- Takes the scrapes when a racing drone comes down on its nose, and keeps the ground away from the screws there.
- It lies under an aluminium plate 35 mm wide. Datum: midway between two M3 cage screws at y = ±13, on the plate's underside; x forward. The plate ends at x = 5.
- The cage screws enter from below through this part. Their heads are 5.7 mm across and 1.65 mm high.
- Four M2 cap screws of a video unit also pass through, at x = -29.5 and -9.5, y = ±10. Their heads are 3.8 mm across and 2 mm high.
- The video unit draws cooling air through a 14 x 12 mm window in the plate, centred at x = -19.5.
- Behind x = -35 the space belongs to a battery deck.
- Grit, grass and hard ground; 100 a year, replaced when worn.

This is a wear part with recesses from below, needed about a hundred times a year, so it is printed in PA12 powder: tough, light and free of tooling.

Most of it is a 5 mm pad, 34 mm wide, that stops 1 mm short of the battery deck. Under each cage screw, where the nose strikes first, a round foot 10 mm across reaches 7.1 mm down. Its lower edge has a 3.5 mm radius so that it slides over the ground instead of digging in.

The cage screws seat 3 mm below the plate. With 1.65 mm heads, about 2.5 mm of foot can wear away before metal touches the ground. The M2 heads seat 2 mm below the plate in 4.4 mm recesses and end 1 mm inside the pad.

A 14 x 12 mm opening lines up with the plate's window and keeps the air way free. The front edge is notched between the feet.

The part in CadQuery (millimetres):

```python
"""Nose skid. Hangs under the bottom plate, with the origin between its feet."""

import cadquery as cq

M2 = 2
CLEAR = {M2: 2.4}
PRINTED_M3 = 3.6
ARM_POCKET_D = 6.2
RAIL_Y = 13
CAGE_FRONT_SCREW = 72
FLANGE_W = 34
SKID_T, SKID_REAR, SKID_SEAT, SKID_NOTCH, FOOT_D, FOOT_H, FOOT_R = 5, 38, 3, 70, 10, 7.5, 3.5
VIDEO_X = 52.5 - CAGE_FRONT_SCREW
VIDEO_HOLES = 20


def both_sides(*points):
    return [(x, side * y) for x, y in points for side in (-1, 1)]


def symmetric(half):
    """The corners of one side, followed by their mirror images."""
    return half + [(x, -y) for x, y in reversed(half)]


VIDEO_SCREWS = both_sides((VIDEO_X - VIDEO_HOLES / 2, VIDEO_HOLES / 2), (VIDEO_X + VIDEO_HOLES / 2, VIDEO_HOLES / 2))
CAGE_FEET = both_sides((0, RAIL_Y))

rear, notch = SKID_REAR - CAGE_FRONT_SCREW, SKID_NOTCH - CAGE_FRONT_SCREW
foot = cq.Workplane("XY").circle(FOOT_D / 2).extrude(-FOOT_H).faces("<Z").edges().fillet(FOOT_R)

# air window
window = (
    cq.Workplane("XY")
    .box(14, 12, SKID_T, centered=(True, True, False))
    .edges("|Z")
    .fillet(4)
    .translate((VIDEO_X, 0, -SKID_T))
)

skid = (
    cq.Workplane("XY")
    .polyline(symmetric([(notch, RAIL_Y - 7), (2, RAIL_Y - 3), (2, FLANGE_W / 2), (rear, FLANGE_W / 2)]))
    .close()
    .extrude(-SKID_T)
    .edges("|Z and (not >X)")
    .fillet(3)
    .edges("|Z and >X")
    .fillet(1.5)
    .faces("<Z")
    .edges()
    .fillet(1)
    .cut(window)
    .faces("<Z")
    .workplane(origin=(0, 0, -SKID_T))
    .pushPoints(VIDEO_SCREWS)
    .cboreHole(CLEAR[M2], 4.4, SKID_T - 2)
)
for x, y in CAGE_FEET:
    skid = skid.union(foot.translate((x, y, 0)))
skid = (
    skid.faces("<Z")
    .workplane(origin=(0, 0, -FOOT_H))
    .pushPoints(CAGE_FEET)
    .cboreHole(PRINTED_M3, ARM_POCKET_D, FOOT_H - SKID_SEAT)
)

result = skid
```
